At each rear corner of a hand wagon, one piece must carry the frame on the rear axle and also receive a removable wall's 20 mm square stake from above. From the axis of the 25 mm round side rail as datum, the axle tube's flat top is 145 mm down, and the deck lies from 12.5 to 24.5 mm up with a 38 mm hole for this piece, which also locates the deck; a 3 mm thick brace from the rail meets its front face 63 mm down. The stake leans outwards at 14°, its axis passing 25 mm inboard of the rail's, and needs about 1 mm of play. One leg may take 820 N in compression, and 300 N rearward at the axle's centre, 157.5 mm below the rail. Rain runs in from above. The yearly need is 20,000.

A square tube does both jobs: 25 × 25 × 2 has a 21 mm bore, which gives the stake its 1 mm of play. Set at the stake's 14°, it touches the rail's inner side and is welded there.

The rearward push gives 300 × 0.1575 = 47 Nm, or about 38 MPa on 1,230 mm³ even without the brace, and the compression adds about 5 MPa. As the compression comes from the rail, 25 mm beside the leg's axis, it also bends the leg there with 820 × 0.025 = 20.5 Nm, or 17 MPa. That makes about 60 MPa in all at the rail. The lean sets the foot 62 mm inboard of the rail, so there the compression bends the leg with 820 × 0.062 = 51 Nm, or 41 MPa, but the push with only 300 × 0.0125 = 3.75 Nm, or 3 MPa; with the 5 MPa that makes about 50 MPa. S235 is ample at both ends.

The top is cut square and ends inside the deck's thickness, its highest corner 2 mm below the surface, so it holds the deck in place without catching cargo. The foot is mitred at 14° to stand flat on the axle tube.

The foot weld closes the tube, so water would collect there. A 4 mm drain goes through the inner wall, its centre 4 mm above the cut. The leg is sawn, drilled, welded and powder coated.

The model, in CadQuery:

```python
"""Leg. z runs up along its axis, which leans 14 degrees outwards, toward +x.
The rail's axis runs along y at x = 25, z = 0."""

from math import cos, radians, sin
import cadquery as cq


def sind(a): return sin(radians(a))


def cosd(a): return cos(radians(a))


SQUARE = 25
CHASSIS_TUBE = (SQUARE, SQUARE, 2, 3)  # takes the stake with 1 of play
RAIL_D = 25
VENT_D = 4  # lets water out of the leg
TYRE_R = 128
AXLE_Z = TYRE_R
DECK_Z = 298
RAIL_Z = DECK_Z - RAIL_D / 2
LEAN = 14
SOCKET_UP = 14
SOCKET_Z = RAIL_Z + SQUARE * sind(LEAN)
LEG_DOWN = (SOCKET_Z - AXLE_Z - SQUARE / 2) / cosd(LEAN)
DRAIN_Z = 1 - LEG_DOWN  # just clear of the weld at the leg's foot


def square_tube(stock, start, end):
    w, h, wall, r = stock
    plane = cq.Workplane("XY", origin=(0, 0, start))
    outer = plane.rect(w, h).extrude(end - start).edges("|Z").fillet(r)
    bore = (
        plane.rect(w - 2 * wall, h - 2 * wall)
        .extrude(end - start)
        .edges("|Z")
        .fillet(r - wall)
    )
    return outer.cut(bore)


foot = (
    cq.Workplane(
        cq.Plane(
            origin=(0, 0, -LEG_DOWN),
            xDir=(0, 1, 0),
            normal=(-sind(LEAN), 0, cosd(LEAN)),
        )
    )
    .rect(2 * SQUARE, 2 * SQUARE)
    .extrude(-2 * SQUARE)
)
drain = (
    cq.Workplane("YZ", origin=(-SQUARE, 0, DRAIN_Z))
    .circle(VENT_D / 2)
    .extrude(SQUARE)
)
leg = square_tube(CHASSIS_TUBE, -LEG_DOWN - SQUARE, SOCKET_UP).cut(foot).cut(drain)

result = leg
```
